Four of these hold a motor drive's power board in front of its heat sink and connect the board's earth to it, so 80,000 are needed a year. Measured from the sink's face, which has M4 threads 8 mm deep, the 2 mm board must lie at 17.1 mm, level with modules 17 high on 0.1 of paste; it has 4.3 holes in bare earth lands 9.5 across, and an M4 thread enters up to 6 deep from its front. Between sink and board lies a plastic deck with a 6.5 hole for each spacer, 2.0 thick there in a round recess of 12, which must be kept from lifting but not be clamped; the sink reaches 81 °C, and the upright boards weigh up to 3 kg on nine supports.

An earth joint that clamps plastic loosens as the plastic creeps, and at 81 °C it would creep soon. So a round shoulder, 6 mm across, passes through the deck's 6.5 hole and seats on bare aluminium. It is 2.1 long against 2.0 of deck, which leaves the deck 0.1 free. The hexagon above is wider than the hole and keeps the deck on.

I turn the spacer from 8 mm hexagon bar in brass C360, which cuts freely and conducts well, and tin it. The hexagon's corners, 9.2 across, stay within the board's 9.5 land.

From shoulder seat to board it measures 17.1, so the screws don't pull the board against the modules' soldered pins. The M4 stud is 7.5 long, short of the end of the sink's thread. Its 3 mm neck lets the shoulder seat fully, and bends at 30 / 9 x 17.1 / 2.65 = 22 MPa. The front end is tapped 8 deep.

The model, in CadQuery:

```python
"""Short spacer. Its shoulder seats on the heat sink, so that the boards' earth clamps no plastic; its hexagon keeps the deck on."""

import math

import cadquery as cq

PASTE = 0.1
MODULE_H = 17
SHORT_SPACER = PASTE + MODULE_H
SPACER_AF, SHOULDER_D, SHOULDER_L, STUD, STUD_RELIEF, SPACER_TAP = 8, 6, 2.1, 7.5, (3, 2), (4, 0.7, 8, 10)
PILLAR_CHAMFER = 0.2

(root, relief), (thread, pitch, tapped, drilled) = STUD_RELIEF, SPACER_TAP

stud = (
    cq.Workplane("XZ")
    .polyline([
        (0, -STUD),
        (root / 2, -STUD),
        (thread / 2, (thread - root) / 2 - STUD),
        (thread / 2, -relief),
        (root / 2, -relief),
        (root / 2, 0),
        (SHOULDER_D / 2, 0),
        (SHOULDER_D / 2, SHOULDER_L),
        (0, SHOULDER_L),
    ])
    .close()
    .revolve(360, (0, 0, 0), (0, 1, 0))
)

result = (
    cq.Workplane("XY")
    .workplane(offset=SHOULDER_L)
    .polygon(6, SPACER_AF / math.cos(math.pi / 6))
    .extrude(SHORT_SPACER - SHOULDER_L)
    .union(stud)
    .faces(">Z").workplane(origin=(0, 0, 0)).hole(thread, tapped)
    .faces(">Z").workplane(origin=(0, 0, 0)).hole(thread - pitch, drilled)
    .faces(">Z").edges("%CIRCLE").chamfer(PILLAR_CHAMFER)
)
```
